Wanted: the upper half of a toy car's driven axle case, split at axle height, 200,000 a year. Origin at the axle's middle, x forward, y left, z up, in mm. A 3 mm shaft lies along y, with an axle gear 24.7 across at y 10.3 to 14.5. A compound gear, 21.7 across, turns on a 2 x 14 pin at x -14.55, y 4 to 18. The motor's axis is at x -27.1; its can, 20.4 x 15.4 x 25.1, runs from y 3 to the right, with a 6.15 boss on its face. Its two 1 mm leads go out through the front wall at y -10.8. In front, a 10 mm journal with a 13 mm collar lets the axle roll and must be trapped at x 14.5 to 22.5; it stands on a yoke 34 wide, whose face is at x 22.65. Strut screws seat at x 12.5, y ±21.2, z 10, with 30 N each. Wheels at y ±58 push up with 46 N in a landing; their hubs are 7.25 across at y ±43 to 44. The lower half is screwed on from below. Grit must stay out and grease in.

Splitting at axle height lets shaft, gears and motor lie in the lower half while this one closes over them, so every bearing here is a half bore. ABS, moulded, with 1.5 mm walls. The height follows the contents: 14.6 mm over the gears, 9.4 mm over the motor and 7.5 mm along the shaft.

Gear mesh depends on the motor's place, so a rib grips its boss in a 6.2 mm half bore; the cradle ribs only steady the can. The shaft runs in half bores of 3.15 mm near y ±17 and ±37. The walls go on to y ±44.4, where a 7.45 mm half bore catches the hub in a landing. That shortens the wheel's lever from 20.5 to about 14 mm.

The nose holds the journal on two lands with the collar's groove between them, and a screwed cheek on each side keeps it shut. Six spigots, two of them on the cheeks, locate the lower half and take its screws.

The notch for the motor's leads is 2.2 mm wide and 1 high, so that it closes on the two leads side by side. It leaves under 0.6 mm² open in the corners round them, which a dab of the gears' grease fills; a notch 3.2 wide and 3 high would leave over 7 mm², and grit would get in to the gears. Whoever lays the leads is asked to bring them through on the lower half's rim, with their middles 0.5 mm above the joint.

Inside the case the strut lugs' faces run up to the roof, at y ±14.9 and x 9.7 there, and lean back 1 degree toward the joint, so that the core draws straight out. Lugs that narrowed upward to chamfered tops would hook it by up to 0.6 mm.

Solid lugs, 5.6 mm thick, would sink and cool slowly. A pocket cores each from below, 2.6 mm along x, from y 17.3 to 19.8 and 7.5 high, which leaves 1.6 mm under the screw's hole. It lies outside the case's wall, so it lets no grit in.

The model, in build123d:

```python
"""Rear housing upper."""

from math import radians, tan
from build123d import *

CUT, KEEP = Mode.SUBTRACT, Mode.INTERSECT
UP = (0, 0, 1)
DOWN = (0, 0, -1)
AHEAD = (1, 0, 0)
LEFT = (0, 1, 0)
RIGHT = (0, -1, 0)
SIDES = (-1, 1)
WALL, DRAFT, LEAST_DRAFT = 1.5, 1, 0.7
PILOT = 1.8
CLEARANCE = 2.5
BOSS_D = 4.6
HEAD_ROOM = 4.9
SPIGOT_L, SEAT_T = 0.7, 2.2  # locating spigots, and the floor under a screw's head
CORNER_R = WALL / 2
ROOT_R = 0.5


def winding(points):
    return 1 if sum(a[0] * b[1] - b[0] * a[1] for a, b in zip(points, points[1:] + points[:1])) > 0 else -1


def outline(points, r=0, on=Plane.XY, only=None):
    """A sketch of a polygon whose corners, or only some of them, have the radius r."""
    with BuildSketch(on) as sketch:
        Polygon(*points[::winding(points)], align=None)
        if r:
            fillet([sketch.vertices().sort_by_distance(corner)[0] for corner in only] if only else sketch.vertices(), r)
    return sketch.sketch


def oblong(u0, u1, v0, v1):
    return [(u0, v0), (u1, v0), (u1, v1), (u0, v1)]


def inset(points, by):
    """The polygon that lies a distance inside another."""
    turn, corners = winding(points), []
    for before, corner, after in zip(points[-1:] + points[:-1], points, points[1:] + points[:1]):
        m, n = (Vector(a[1] - b[1], b[0] - a[0]).normalized() * turn for a, b in ((before, corner), (corner, after)))
        step = (m + n) * (by / (1 + m.dot(n)))
        corners.append((corner[0] + step.X, corner[1] + step.Y))
    return corners


def pad(points, start, end, r=0, draft=DRAFT, mode=Mode.ADD, on=Plane.XY):
    """Extrudes a polygon from one level to another; it narrows on the way by the draft."""
    face = outline(points, r, on.offset(start)).face()
    return extrude(face if end > start else -face, abs(end - start), taper=draft, mode=mode)


def block(points, start, end, edge, r=0, draft=DRAFT, mode=Mode.ADD):
    """A drafted pad whose far edges are chamfered."""
    with BuildPart() as solid:
        pad(points, start, end, r, draft)
        (fillet if r else chamfer)(solid.edges().group_by(Axis.Z)[-1 if end > start else 0], edge)
    return add(solid.part, mode=mode)


def inside_corners(where=lambda x, y, z: True):
    """The edges, by the place of their middles, at which the part's faces meet in a sharp inside corner."""
    sides = {}
    for face in solid().faces():
        for edge in face.edges():
            if where(*(edge @ 0.5)):
                sides.setdefault(edge, []).append((face.normal_at(edge @ 0.5), edge % 0.5))
    shared = {edge: pair for edge, pair in sides.items() if len(pair) == 2}
    return [edge for edge, ((one, along), (other, _)) in shared.items() if one.get_angle(other) > 55 and one.cross(along).dot(other) > 0]


def cones(places, way, d, length, draft=LEAST_DRAFT, tip=None):
    tip = d - 2 * length * tan(radians(draft)) if tip is None else tip
    planes = [Plane(place, z_dir=way) for place in places]
    return [Solid.make_cone(d / 2, tip / 2, length, p) if tip != d else Solid.make_cylinder(d / 2, length, p) for p in planes]


def posts(places, way, d, length, draft=LEAST_DRAFT, tip=None, mode=Mode.ADD):
    """Round bosses, pegs or holes that narrow along way."""
    return add(cones(places, way, d, length, draft, tip), mode=mode)


def holes(places, way, d, depth, lead=0.3, draft=0):
    """Cored holes with a lead-in; d is their size half way down."""
    d += depth * tan(radians(draft))
    mouths = cones(places, way, d + 2 * lead, lead, tip=d) if lead else []
    add(cones(places, way, d, depth, draft) + mouths, mode=CUT)


def pilots(places, way, depth):
    holes(places, way, PILOT, depth, lead=0.2, draft=LEAST_DRAFT)


def spigots(places, way, depth):
    """Spigots on a joint face, each with a pilot hole that runs along way."""
    against = -Vector(way)
    posts(places, against, 3.8, SPIGOT_L, tip=3.4)
    pilots([Vector(p) + against * SPIGOT_L for p in places], way, depth + SPIGOT_L)


def screw_bosses(places, way, height, depth=7):
    """Bosses that run from a joint face along way, each with a spigot and a pilot hole."""
    posts([Vector(p) + Vector(way) * height for p in places], -Vector(way), BOSS_D + 0.2, height)
    spigots(places, way, depth)


def screw_wells(places, way, height):
    """Their counterparts: hollow columns that take the spigot on one side and the screw's head on the other."""
    against, tops = -Vector(way), [Vector(p) + Vector(way) * height for p in places]
    posts([top + against * 0.5 for top in tops], against, HEAD_ROOM + 2.6, height - 0.5)
    for_heads = cones([top + Vector(way) for top in tops], against, HEAD_ROOM + 0.3, height + 1 - SEAT_T)
    for_spigots = cones(places, way, 4, SPIGOT_L + 0.1, tip=3.6)
    add(for_heads + for_spigots + cones(places, way, CLEARANCE, SEAT_T, draft=0), mode=CUT)


def turned(profile, at=(0, 0, 0), way=UP, mode=Mode.ADD, rounded=()):
    """Revolves points (radius, length along way); rounded names the inside corners among them."""
    frame = Plane(at, z_dir=way)
    section = outline(profile, CORNER_R if rounded else 0, Plane(at, x_dir=frame.x_dir, z_dir=-frame.y_dir), rounded)
    return revolve(section, Axis(at, way), mode=mode)


def flip(point):
    return point[0], -point[1], *point[2:]


def pair(*points):
    """The points on the left side, and their twins on the right."""
    return [twin for point in points for twin in (tuple(point), flip(point))]


STRUT_Y = 23.5
STRUT_FOOT = (12.5, 10)
SHOULDER_D = 3.2
SHOULDER_L = 4.6
PIVOT_THREAD = 5
STRUT_SEAT_Y = STRUT_Y - SHOULDER_L / 2
JOURNAL_D = 10
JOURNAL_COLLAR = 13
LAND = 2.4
NOSE_R = JOURNAL_COLLAR / 2 + 0.25 + WALL
CASE_END = 14.5
NOSE_END = 22.5
COLLAR_ROOM = (CASE_END - WALL + LAND, NOSE_END - LAND)
CHEEK_X, CHEEK_Y = 18.5, 16.6  # a screwed cheek each side of the nose shuts it, and bears on the yoke when one wheel is struck
MODULE = 0.5
CENTRE_PLAY = 0.05
PINION_TEETH = 8
SMALL_TEETH = 10
IDLER_TEETH = 42
AXLE_TEETH = 48
PIN_D = 2
PIN_L = 14
SHAFT_D = 3
SHAFT_HALF = 48
WHEEL_W = 3
PINION_FROM = 2
SMALL_W = 5.2
MOTOR_D = 20.4
MOTOR_FLATS = 15.4
MOTOR_L = 25.1
MOTOR_BOSS, MOTOR_STOP = 6.15, 5.1  # the ribs behind the can stay this far off its axis, clear of the 10 mm boss of a plastic end cap


def centres(a, b):
    return MODULE * (a + b) / 2 + CENTRE_PLAY


REAR_BEARING_Y, REAR_WING_Y, REAR_HUB_BORE = 37.5, 44.4, 7.45  # the housing reaches on past the shaft's bearing, and catches the hub in a hard landing
WING_H, MOTOR_ROOM = 5.5, 0.05
BOSS_SEAT = MOTOR_BOSS + 0.05  # takes the 130 motor's locating boss (6.15 +0.05 -0.1), and so holds its pinion in mesh
LEAD_NOTCH_Y = -10.8
IDLER_X = -centres(SMALL_TEETH, AXLE_TEETH)
DRIVE_MOTOR_X, DRIVE_MOTOR_Y, REAR_SIDE, REAR_H = IDLER_X - centres(PINION_TEETH, IDLER_TEETH), 3, 17.3, 9.4
IDLER_Y = DRIVE_MOTOR_Y + 3.6
REAR_END, HUMP_H = DRIVE_MOTOR_X - 13, 14.6
REAR_MIDDLE = oblong(REAR_END, CASE_END, -REAR_SIDE, REAR_SIDE)
REAR_BOX, REAR_WINGS, GEAR_HUMP = oblong(REAR_END, -6.5, -28.5, 0), oblong(-10.5, 5.5, -REAR_WING_Y, REAR_WING_Y), oblong(-27.4, CASE_END, 2.5, REAR_SIDE)
REAR_SCREWS = [(7.4, -4.6), (REAR_END + 5.9, 11), *pair((-6.7, 32))]


def shell_of(blocks, s, steps):
    """Blocks (outline, height, chamfer) on one side of the joint face, and the room in them; steps says where they meet in a radius."""
    with BuildPart() as outside:
        for points, height, edge in blocks:
            block(points, 0, height, edge)
        fillet(inside_corners(steps), CORNER_R)
    add(outside.part if s > 0 else outside.part.mirror(Plane.XY))
    for points, height, edge in blocks:
        deep, bevel = height - WALL, max(edge - 0.8, 0.3)
        levels = [(0, 0), (deep - bevel, 0), (deep, bevel)]
        loft([outline(inset(points, WALL + z * tan(radians(DRAFT)) + by), CORNER_R, Plane.XY.offset(s * z)) for z, by in levels], ruled=True, mode=CUT)


def journal_seat(way):
    turned([(0, CASE_END - 0.6), (NOSE_R, CASE_END - 0.6), (NOSE_R, NOSE_END - 1), (NOSE_R - 0.8, NOSE_END - 0.1), (0, NOSE_END + 0.05)], way=way)
    r = JOURNAL_D / 2 + 0.1
    near, far = COLLAR_ROOM
    turned([(0, CASE_END - WALL - 1), (r, CASE_END - WALL - 1), (r, near - 0.04), (NOSE_R - WALL, near + 0.04), (NOSE_R - WALL, far - 0.04),
            (r, far + 0.04), (r, NOSE_END + 1), (0, NOSE_END + 1)], way=way, mode=CUT)


def cheeks(end, s):
    """The two cheeks beside the nose; end is the way that the nose points along x, and s is 1 for an upper half."""
    places, half, height = pair((end * CHEEK_X, CHEEK_Y, 0)), *((2.2, 7.6) if s > 0 else (3.95, 5.5))
    for _, y, _ in places:
        pad(oblong(end * (CASE_END - 0.4), end * NOSE_END, y - half, y + half), 0, s * height, draft=LEAST_DRAFT)
    if s < 0:
        screw_wells(places, DOWN, height)


def strut_lugs(x):
    """They stand before the room is cut, which takes away what reaches into it."""
    for s in SIDES:
        block(oblong(x - 2.8, x + 2.8, s * (STRUT_SEAT_Y - PIVOT_THREAD - 1.3), s * (STRUT_SEAT_Y + 0.1)), 0, STRUT_FOOT[1] + 2.8, 1.3)


def strut_seats(x):
    """The lugs' inner faces, the pockets that core them, and the screws' holes."""
    z = STRUT_FOOT[1]
    for s, way, height in zip(SIDES, (LEFT, RIGHT), (REAR_H, HUMP_H)):
        pad(oblong(x - 2.8, CASE_END - 1.1, s * (STRUT_SEAT_Y - PIVOT_THREAD - 1.3), s * (REAR_SIDE - 1.1)), height - WALL + 0.1, 0)  # from the roof down, drafted for the core
        pad(oblong(x - 1.3, x + 1.3, s * REAR_SIDE, s * (REAR_SIDE + 2.5)), 0, z - 2.5, mode=CUT)  # outside the case's wall
        holes([(x, s * (STRUT_SEAT_Y + 0.1), z)], way, PILOT, PIVOT_THREAD + 0.6, lead=0)
        posts([(x, s * STRUT_SEAT_Y, z)], -Vector(way), SHOULDER_D + 0.4, 1, draft=0, mode=CUT)


def motor_room(frame):
    """Cuts the cradle ribs to the can, and the wall before it to the boss."""
    with BuildSketch(frame.offset(0.075)) as can:
        Circle(MOTOR_D / 2 + MOTOR_ROOM)
        Rectangle(MOTOR_D + 1, MOTOR_FLATS + 2 * MOTOR_ROOM, mode=KEEP)
    extrude(can.sketch, -MOTOR_L - 0.15, mode=CUT)
    posts([frame.origin], frame.z_dir, BOSS_SEAT, PINION_FROM, draft=0, mode=CUT)


DRIVE_MOTOR = Plane((DRIVE_MOTOR_X, DRIVE_MOTOR_Y, 0), x_dir=AHEAD, z_dir=LEFT)
DRIVE_PIN_Y = DRIVE_MOTOR_Y + 1


def rear_half(s):
    """What the two rear halves share; s is 1 for the upper one."""
    ceiling, x = s * (REAR_H - WALL + 0.1), DRIVE_MOTOR_X
    shell_of([(REAR_WINGS, WING_H + 2, 1.5), (REAR_BOX, REAR_H, 2), (REAR_MIDDLE, REAR_H, 2), (GEAR_HUMP, HUMP_H, 2)], s, lambda x, y, z: y > 0 or y < -17 and z < 4)
    journal_seat(AHEAD)
    cheeks(1, s)
    with BuildPart() as ribs:  # they hold motor, gear and shaft
        for y in (-4, -15):
            pad(oblong(REAR_BOX[0][0] + 1.2, x + 9.5, y - 0.75, y + 0.75), ceiling, s * 1.5, draft=LEAST_DRAFT)
        pad(oblong(x - 4, x + 4, DRIVE_MOTOR_Y - MOTOR_L - 1.5, DRIVE_MOTOR_Y - MOTOR_L - 0.09), ceiling, s * MOTOR_STOP, draft=LEAST_DRAFT)
        pad(oblong(REAR_END + 1.2, IDLER_X - 3.5, DRIVE_MOTOR_Y + 0.09, DRIVE_MOTOR_Y + 1.3), s * (HUMP_H - 2.2), 0, draft=LEAST_DRAFT)  # the boss's seat
        pad(oblong(REAR_END, GEAR_HUMP[0][0] + WALL, DRIVE_MOTOR_Y, IDLER_Y), ceiling, s * HUMP_H, draft=0, mode=CUT)  # it is lower beside the hump
        pad(oblong(IDLER_X - 4, IDLER_X + 2.2, DRIVE_MOTOR_Y + 0.09, IDLER_Y - 0.1), s * (HUMP_H - 1.2), 0, draft=LEAST_DRAFT)
        pad(oblong(IDLER_X - 2.2, IDLER_X + 2.2, IDLER_Y + WHEEL_W + SMALL_W + 0.15, REAR_SIDE - 1.3), s * (HUMP_H - 1.45), 0, draft=LEAST_DRAFT)
        posts([(IDLER_X, REAR_SIDE - 1, 0)], LEFT, 4.4, 3, draft=0)
        for side in SIDES:
            for y in (REAR_SIDE, REAR_BEARING_Y):  # bearings of the shaft
                pad(oblong(-3.6, 4.6, side * (y - WALL), side * y), s * (WING_H + 1.2), 0, draft=LEAST_DRAFT)
    add(ribs.part)
    for side in SIDES:
        posts([(0, side * (REAR_WING_Y - 2), 0)], (0, side, 0), REAR_HUB_BORE, 3, draft=0, mode=CUT)
    motor_room(DRIVE_MOTOR)
    posts([(IDLER_X, DRIVE_PIN_Y - 0.1, 0)], LEFT, PIN_D + 0.04, PIN_L + 0.2, draft=0, mode=CUT)
    posts([(0, -SHAFT_HALF, 0)], LEFT, SHAFT_D + 0.15, 2 * SHAFT_HALF, draft=0, mode=CUT)
    split(bisect_by=Plane.XY, keep=Keep.TOP if s > 0 else Keep.BOTTOM)
    fillet(inside_corners(lambda u, v, w: u < IDLER_X - 3.7 and 0 < v - DRIVE_MOTOR_Y < WALL and abs(w) < abs(ceiling)), ROOT_R)  # roots of the boss's seat


with BuildPart() as housing:
    strut_lugs(STRUT_FOOT[0])
    rear_half(1)
    spigots(pair((CHEEK_X, CHEEK_Y, 0)), UP, 6.3)  # on the cheeks, once the joint face is cut
    screw_bosses([(x, y, 0) for x, y in REAR_SCREWS[:2]], UP, REAR_H - 1.2)
    screw_bosses([(x, y, 0) for x, y in REAR_SCREWS[2:]], UP, WING_H + 0.8, depth=6.3)
    strut_seats(STRUT_FOOT[0])
    pad(oblong(CASE_END - 2, CASE_END + 1, LEAD_NOTCH_Y - 1.1, LEAD_NOTCH_Y + 1.1), 0, 1, draft=3, mode=CUT)  # closes on two 1 mm leads

result = housing.part
```
